A braking resistor stands on our machine's base plate and can give off 1.5 kW. The control cabinet is in front of it and plastic-sheathed cables run in ducts to either side; they must be kept from its heat. Behind it is only a metal block.

Datum: middle of the resistor's footprint, x along it, y to the rear. Its cage is 300 × 120 mm and 110 mm high from the underside of its feet, which are 330 mm long overall. Four M5 screws at (±158, ±40) go through the feet into the base plate. The leads enter in front through a round nose, 24 mm in diameter, at x = 33, 42.5 mm above the underside of the feet, which ends at y = −80. Air must rise freely through the cage. Parts of the legs swing close above, so stay little higher than the cage. The resistor's cage is earthed to the base plate through its feet; the plate is anodised. 100 a year.

Heat must be stopped in front and at both sides, and let out at the top and rear. So the shield is a front with two wings and a floor, all bent from one piece of 1.5 mm galvanised sheet. The resistor stands on the floor, and its own four screws hold both.

The zinc stays bare. It reflects radiant heat, has no paint to scorch, and carries the cage's path to earth. But the base plate's anodising insulates: it must be taken off under the floor, in a spot 18 mm across at each of the four screws, and the path from cage to plate measured before power is put on.

The shield is 344 mm long and 137 mm deep. That leaves 15.5 mm of air in front of the cage and 20.5 mm at each end, with room for the feet. At 115 mm it ends 3.5 mm above the cage, clear of what swings over it.

A 28 mm hole in the front lets the lead's nose through with 2 mm all round. The wings stop short of the floor and are bent from the front alone, so no corner has to be closed or welded.

The model, in build123d:

```python
"""Heat shield. A front with two wings and a floor; the resistor stands on the floor, and its screws hold both.

z = 0 is the underside of the floor, so the resistor's feet stand at z = 1.5.
"""

from build123d import *

CLEAR = {3: 3.4, 4: 4.5, 5: 5.5, 6: 6.6, 8: 9, 10: 11, 16: 18}
SHEET_T = 1.5
SHEET_R = 1.5
END_GAP = 2
GLAND_Z = 44
TAB_OUT = 8
RESISTOR_SIZE = (300, 120, 110)
RESISTOR_LEAD_X = 33
SHIELD_L, SHIELD_W, SHIELD_H, SHIELD_HOLE = 344, 137, 115, 28  # parts of the legs swing just over it
SHIELD_Y = RESISTOR_SIZE[1] / 2 - SHIELD_W  # of its front face
RESISTOR_SCREWS = [(x * (RESISTOR_SIZE[0] / 2 + TAB_OUT), y * 40) for x in (-1, 1) for y in (-1, 1)]
DOWN = (Align.CENTER, Align.CENTER, Align.MAX)


def drill(d, depth):
    Cylinder(d / 2, depth, align=DOWN, mode=Mode.SUBTRACT)


def topside(points, z):
    return [Location((x, y, z)) for x, y in points]


def folded_tube(plane, width, height):
    """The section of a sheet folded round a rectangle, from which the open side is then cut."""
    with BuildSketch(plane) as sketch:
        RectangleRounded(width, height, SHEET_R + SHEET_T)
        RectangleRounded(width - 2 * SHEET_T, height - 2 * SHEET_T, SHEET_R, mode=Mode.SUBTRACT)
    return sketch.sketch


SHIELD_FOOT, SHIELD_FLOOR_L = SHEET_R + SHEET_T + END_GAP, SHIELD_L - 2 * (SHEET_R + SHEET_T + END_GAP)

middle = SHIELD_Y + SHIELD_W
with BuildPart() as shield:
    extrude(folded_tube(Plane.XY.offset(SHIELD_FOOT).shift_origin((0, middle, SHIELD_FOOT)), SHIELD_L, 2 * SHIELD_W), amount=SHIELD_H)
    extrude(folded_tube(Plane.YZ.shift_origin((0, middle, SHIELD_H)), 2 * SHIELD_W, 2 * SHIELD_H), amount=SHIELD_FLOOR_L / 2, both=True)
    split(bisect_by=Plane.XZ.offset(-middle), keep=Keep.TOP)
    split(bisect_by=Plane.XY.offset(SHIELD_H), keep=Keep.BOTTOM)
    with Locations(*topside(RESISTOR_SCREWS, SHEET_T)):
        drill(CLEAR[5], SHEET_T)
    with Locations(Location((RESISTOR_LEAD_X, SHIELD_Y, GLAND_Z), (90, 0, 0))):
        drill(SHIELD_HOLE, SHEET_T)

result = shield.part
```
